- Upper disc of a two-tier stand; a motorised globe is fixed on it.
- Datum: its centre; x to the right, y to the back.
- Below: three posts centred at radius 76 mm, at -131°, -11° and 109°. Each has two 6 mm dowel holes, 13.5 mm deep, at radii 68 and 84 mm, for 25 mm dowels.
- Above: the globe's base plate, 136 mm square, from x = -53 to 83 and y = -56 to 80. A 3 mm wood screw at (-10, 12) reaches 11.5 mm below it. A screw head 5.6 mm across and 2.4 mm high stands out of its underside at (-31, 12).
- A clip for the supply lead hangs underneath, with its 2.9 mm tapping screw at (0, 146) reaching 11 mm in.
- The shelf is 350 mm deep. People lean on the edge with 50 N.
- 50 a year, indoors.

The disc is 310 mm across, which leaves 20 mm at front and back on the shelf and covers the base plate's furthest corner, 115 mm from the centre.

It is 18 mm plywood, routed face down, so that the outline and the six dowel holes come from one set-up and stay true to each other. The thickness comes from the dowels: their 13.5 mm holes leave 4.5 mm of wood, and nothing breaks through the visible face.

On top there are only two holes, both hidden by the plate. One is a 2 mm pilot, 13 mm deep, for the wood screw. The other is a pocket 5.8 mm across and 3 mm deep that takes the protruding screw head with 0.1 mm round it. At 21 mm from the wood screw, it stops the plate turning without a second fixing. A 2 mm pilot underneath takes the lead clip's screw.

The part in CadQuery (millimetres):

```python
"""Stand top."""

import math

import cadquery as cq

PLY_T = 18
TOP_D = 310
POST_R, POST_ANGLE = 76, -131
POST_COUNT = 3
POST_HOLE_PITCH = 16  # between the two dowels of a post
DOWEL_D = 6
DOWEL_HOLE = 13.5
WOOD_PILOT = 2
TOP_PILOT_DEPTH = 13  # for the toe screw and the cable clip's screw
CABLE_CLIP_Y, CABLE_CLIP_REACH = 138, 8  # P-clip for the supply lead under the rear edge, and its screw's distance
CABLE_CLIP_SCREW = (0, CABLE_CLIP_Y + CABLE_CLIP_REACH)
ROBOT_X, ROBOT_Y = -52, 12
HEEL_SCREW, TOE_SCREW = (21, 0), (42, 0)  # in the foot: one from below, one from above
HEEL_POCKET_D, HEEL_POCKET_DEPTH = 5.8, 3  # the heel screw's head sits in the stand's top, and clocks the plate
STAND_HEEL, STAND_TOE = ((ROBOT_X + x, ROBOT_Y + y) for x, y in (HEEL_SCREW, TOE_SCREW))
POST_ANGLES = [math.radians(POST_ANGLE + k * 360 / POST_COUNT) for k in range(POST_COUNT)]
POST_HOLES = [
    (r * math.cos(a), r * math.sin(a))
    for a in POST_ANGLES
    for r in (POST_R - POST_HOLE_PITCH / 2, POST_R + POST_HOLE_PITCH / 2)
]

top = cq.Workplane("XY").circle(TOP_D / 2).extrude(PLY_T)
top = top.cut(cq.Workplane("XY").pushPoints(POST_HOLES).circle(DOWEL_D / 2).extrude(DOWEL_HOLE))
top = top.cut(cq.Workplane("XY").pushPoints([CABLE_CLIP_SCREW]).circle(WOOD_PILOT / 2).extrude(TOP_PILOT_DEPTH))
# Under the robot's foot
upper = cq.Workplane("XY").workplane(offset=PLY_T)
top = top.cut(upper.pushPoints([STAND_TOE]).circle(WOOD_PILOT / 2).extrude(-TOP_PILOT_DEPTH, combine=False))
top = top.cut(upper.pushPoints([STAND_HEEL]).circle(HEEL_POCKET_D / 2).extrude(-HEEL_POCKET_DEPTH, combine=False))

result = top
```
